- Stands inside each end of a vacuum interrupter. It screens the seam between ceramic tube and steel end cap from the electric field and from the arc's metal vapour.
- Datum: the end cap's inner floor. The cap forms a socket 66.2 mm across, with a 3 mm radius in its corner.
- The ceramic begins 14.5 mm from the datum; its bore is 72 mm.
- At one end a bellows, 42 mm outside, stands on the same floor and must be centred while the interrupter is brazed. At the other a 32 mm copper stem passes through.
- A central shield at another potential begins 32.5 mm from the datum at the nearer end. Keep 10 mm away from it.
- High vacuum, after a brazing furnace. No load but its own weight.
- 4,800 a year, for both ends together.

A thin cup does this, since it carries nothing. I spin it from 0.8 mm stainless sheet. Grade 304L stands the furnace and is not magnetic.

The cup is 66 mm across, so it drops into the cap's socket with 0.1 mm all round and needs no jig for brazing. Its outer bend has the socket's own 3 mm radius, so the floor lies flat.

The wall is 22 mm high. It passes the end of the ceramic by 7.5 mm and stands 3 mm off the bore. The seam thus lies behind metal of its own potential, where the field is weak, and vapour can reach it only through a narrow slit. A gap of 10.5 mm remains to the central shield.

The hole in the floor is 42.2 mm wide, to centre the bellows. It also clears the 32 mm stem by 5 mm, so one shape and one mandrel serve both ends.

The part in CadQuery (millimetres):

```python
"""End shield."""

import cadquery as cq

SLIP = 0.2  # loose fit of a spacer or spigot
END_CAP_R = 3
SHIELD_D, SHIELD_H, SHIELD_T = 66, 22, 0.8
BELLOWS = (33, 42, 55)

result = (
    cq.Workplane("XY")
    .circle(SHIELD_D / 2)
    .extrude(SHIELD_H)
    .faces("<Z")
    .edges()
    .fillet(END_CAP_R)
    .faces(">Z")
    .shell(-SHIELD_T)
    .faces("<Z")
    .workplane(origin=(0, 0, 0))
    .hole(BELLOWS[1] + SLIP)  # the end shield's hole centres the bellows
)
```
